Each slot of a motor's stator needs insulation between its copper wires and the steel core. The motor drives a vacuum pump.
- The core is 62 mm long. Radii are from its axis.
- Slot: 4.8 mm wide at radius 35, widening evenly to 7.7 mm at radius 46. Its bottom is round, 3.9 mm radius about a point at radius 46.5.
- Wires enter through a 2.4 mm mouth on the axis side. A separate film strip, 4.3 mm wide, closes that side afterwards.
- The wires bend sharply round both ends of the core.
- Copper needs about 43 mm² of the slot's 97 mm², with room to wind by hand.
- Supply 220 V; up to 440 V appears across the motor's capacitor. Windings reach 130 °C at most and are varnished.
- Yearly need: 240,000.

The liner must insulate without taking much of the slot. Polyester film 0.25 mm thick does this, and can be cut from strip and formed in one tool, which suits 240,000 a year.

It follows the slot's two sides and round bottom as a U, open toward the axis so that the wires can go in. At the open side 4.3 mm is left between its legs, which takes the closing strip.

The liner is 68 mm long, so it stands 3 mm out of the core at each end. There the wires turn over film and not over the steel's sharp edge. The varnish later bonds liner, wires and core, but until then nothing stops a plain-ended liner from sliding along the slot during winding. A slip of 3 mm bares the steel's edge at one end, where the wires can then be cut and touch the core. So the liner has a cuff at each end: 2.8 mm of film folded back on the outside, which stops against the core's end face after a slip of 0.2 mm. The film is cut 73.6 mm long, and the folded liner is 68 mm. It is squeezed narrower to slide in from one end of the core, and the leading cuff springs out at the other.

The part in CadQuery (millimetres):

```python
"""Slot liner."""

from math import cos, radians, sin, tan
import cadquery as cq

STACK = 62
SLOTS = 24
SLOT_IN = 35
SLOT_OUT = 46.5
SLOT_R = 3.9
LINER_T = 0.25
LINER_L = STACK + 6
CUFF_L = 2.8  # ends 0.2 short of the core


def slot_outline(inset=0):
    """A round-bottomed stator slot along x, between parallel teeth."""
    r, flare = SLOT_R - inset, radians(180 / SLOTS)
    x, y = SLOT_OUT - r * sin(flare), r * cos(flare)
    neck = y - (x - SLOT_IN) * tan(flare)
    return (
        cq.Workplane("XY")
        .moveTo(x, y)
        .lineTo(SLOT_IN, neck)
        .lineTo(SLOT_IN, -neck)
        .lineTo(x, -y)
        .threePointArc((SLOT_OUT + r, 0), (x, y))
        .close()
    )


outer, inner = slot_outline(), slot_outline(LINER_T)
cuff = slot_outline(-LINER_T).extrude(CUFF_L)  # film folded back on the outside
liner = outer.extrude(LINER_L / 2, both=True)
for z in (-LINER_L / 2, LINER_L / 2 - CUFF_L):
    liner = liner.union(cuff.translate((0, 0, z)))
liner = liner.cut(
    inner.extrude(LINER_L / 2, both=True)
)

result = liner
```
